- When power fails, a pin rises beside this part and stops a robot joint's motor through it.
- Datum: the motor's axis.
- Shaft: 13.97 mm. The part is not fixed to it; it lies between two bronze washers, 24 mm outside, pressed together with 75 N. Friction is 0.16 if the surface is hard and oiled.
- It must slip at about 0.23 N m, to spare the gear.
- Pin: head 9 mm across, centred at 21 mm radius. It may rise at any moment, normally below 600 rpm.
- The motor may turn 60° at most before it is caught.
- A fixed rod stands from 22 mm radius outward.
- Number a year: 9,000.

Sixty degrees means six arms. They end at 21 mm radius, 1 mm short of the rod, and are 4 mm wide. The 9 mm head then has about 24° of free swing between two arms, so it finds the gap easily and meets their flanks.

The middle is a 28 mm disc, 2 mm wider all round than the washers, with a 14.2 mm bore that turns freely on the shaft. Two faces at a mean radius of 9.6 mm give 2 × 75 × 0.16 × 0.0096 = 0.23 N m.

At slip the pin pushes with 0.23 / 0.021 = 11 N, only about 12 MPa at an arm's root; the blow when it catches is what counts. So I stamp the star from 2 mm C45, with 1 mm radii at the corners, and harden it. Blackening holds the oil.

The part in build123d (millimetres):

```python
"""Small brake star."""

from types import SimpleNamespace as Sizes
from build123d import *

LARGE = Sizes(
    name="Large", r=58, out=68, side=67.85, disc=3, gap=4.5, blend=30,  # outside of the housing and of its coupling
    rim=42, slope=19, top=68.5, tip=4, crown=600, edge=12, lid_wall=2.4, lip=4.8,  # lid seat and lid
    m=4, bolt_r=50, bolts=[a for a in range(30, 360, 30) if a != 180], bolt_l=12,  # coupling screws
    keyhole=9.5, twist=11, spigot=44, plug_l=20, grease_r=29, dish_r=23, dish=4, hub=8,  # output flange
    wall=3.5, port_t=11, seat=-26, web=-21, floor=-13, rib=9,  # inside of the housing
    gear_r=55, gear_bolt_r=51, gear_bolts=12, gear_grip=23, gear_bolt_l=30, brim=3,  # size 25 gear unit
    ring_r=42.5, ring_bolt_r=38.5, ring_bolt_l=14, ring_t=10.5, pitch_r=31.5, face_seal_r=34,  # its circular spline
    stator_r=42.5, stack=(-10, 3), coil=5.5, air_r=31.5, rotor_bore=15, sleeve=4,  # motor
    journal=12.5, bearing_r=18.5, bearing_w=7, race=1.9, bearing_z=-24, boss=4,  # 6805 bearings
    cam_bore=12, neck=11, groove=10.5, clip=1.2, bore=8.5, tube_r=7.5, seal_r=14, seal_w=4,  # shaft
    shield_r=53, shield_bolt_r=50, star_r=31.5, washer_r=17.5, code_r=25, head_angle=270,  # shield, brake and encoder
    cones=3, cone_d=34.6, cone_bore=22.4, cone_t=0.5, cone_free=0.7, cone_rise=0.25,  # disc springs: 340 N, so the brake slips at 1.6 N m
    post_r=49, posts=(45, 135, 225, 315),  # the lid's screws
    top_post=12, plug_x=38, plug_pitch=12, wire_x=50.5, wire=2, core=2, amps=16.5,  # under the lid; cores of 1 mm2
    rated=67, peak=150)  # N m; rated holds at 2000 rpm, and the gear bears 108 as the average of a duty
SMALL = Sizes(
    name="Small", r=37.5, out=49.5, side=45.15, disc=2.5, gap=3.5, blend=20,
    rim=27, slope=19, top=59, tip=2, crown=250, edge=9, lid_wall=2, lip=4.4,
    m=3, bolt_r=30.5, bolts=[22.5 + 45 * k for k in range(8)], bolt_l=8,
    keyhole=7.5, twist=15, spigot=26, plug_l=16, grease_r=16, dish_r=11, dish=3, hub=6,
    wall=3, port_t=8.5, seat=-20, web=-16.5, floor=-9, rib=7,
    gear_r=35, gear_bolt_r=32, gear_bolts=8, gear_grip=16, gear_bolt_l=22, brim=2.5,  # size 14 gear unit
    ring_r=25, ring_bolt_r=22, ring_bolt_l=10, ring_t=7, pitch_r=17.7, face_seal_r=19,
    stator_r=25, stack=(-9, 5), coil=4, air_r=17.5, rotor_bore=10, sleeve=3,
    journal=8.5, bearing_r=13, bearing_w=5, race=1.45, bearing_z=-18.5, boss=2.5,  # 6803 bearings
    cam_bore=8, neck=7, groove=6.7, clip=1, bore=5.5, tube_r=5, seal_r=10, seal_w=3,
    shield_r=33.5, shield_bolt_r=30.5, star_r=21, washer_r=12, code_r=15, head_angle=240,
    cones=1, cone_d=23.7, cone_bore=14.3, cone_t=0.4, cone_free=0.5, cone_rise=0.2,  # 75 N and 0.23 N m
    post_r=30, posts=(60, 180, 300),
    top_post=6, plug_x=23, plug_pitch=9, wire_x=31.5, wire=1.3, core=1.6, amps=4,  # cores of 0.75 mm2
    rated=7.8, peak=28)  # and 11 as the average
for j in (LARGE, SMALL):
    j.end = j.disc + j.gap - j.out  # the housing's lower edge
    j.ring_z = j.hub - j.out  # the circular spline's face
    j.nose = j.ring_z - j.seal_w + 0.5  # the motor shaft's lower end
    j.pin_r = j.star_r  # the brake pin's axis: its head meets the arms on their flanks
    j.solenoid_r = j.star_r + 2  # the plunger passes the arms' tips, and pushes on the pin's head
    j.cone_h = j.cones * j.cone_t + j.cone_rise  # the nested disc springs as fitted
    j.o_ring_r = j.gear_bolt_r - j.m / 2 - 2.5
REGISTER_Z = 10
PRELOAD_T = 0.6
LARGE.bearing_floor, LARGE.bearing_roof, LARGE.preload = LARGE.bearing_z - PRELOAD_T, REGISTER_Z + LARGE.bearing_w, "0.3 thick, free height 2, four waves, 50 N"
SMALL.bearing_floor, SMALL.bearing_roof, SMALL.preload = SMALL.bearing_z, REGISTER_Z + SMALL.bearing_w + PRELOAD_T, "0.35 thick, free height 1.5, three waves, 57 N"
STAR_T = 2
STAR_ARMS = 6
STAR_ARM_W = 4
STAR_RIM = 2
LARGE.steady = Sizes(name="F6702", journal=LARGE.tube_r, bearing_r=10.5, bearing_w=4, race=1, flange=0.8)  # the wire tube's bearing
SMALL.steady = Sizes(name="F6700", journal=SMALL.tube_r, bearing_r=7.5, bearing_w=4, race=0.8, flange=0.8)
LARGE.power = Sizes(name="Large power", poles=2, pitch=5, pin=2, body=(5.2, 10.2, 17), rating="15 A, 30 A peak", colour="white")
LARGE.motor = Sizes(name="Large motor", poles=3, pitch=3.5, pin=2, body=(5.2, 11.8, 17), rating="15 A, 30 A peak", colour="ivory")
SMALL.power = Sizes(name="Small power", poles=2, pitch=3.96, pin=1.4, body=(6, 8, 13), rating="10 A", colour="white")
SMALL.motor = Sizes(name="Small motor", poles=3, pitch=2.54, pin=0.8, body=(6, 8, 13), rating="4 A", colour="ivory")
j = SMALL

with BuildPart() as part:
    with BuildSketch() as star:
        Circle(j.washer_r + STAR_RIM)
        with PolarLocations(j.star_r / 2, STAR_ARMS):
            Rectangle(j.star_r, STAR_ARM_W)
        fillet(star.vertices(), 1)
        Circle(j.neck + 0.1, mode=Mode.SUBTRACT)
    extrude(amount=STAR_T)

result = part.part
```
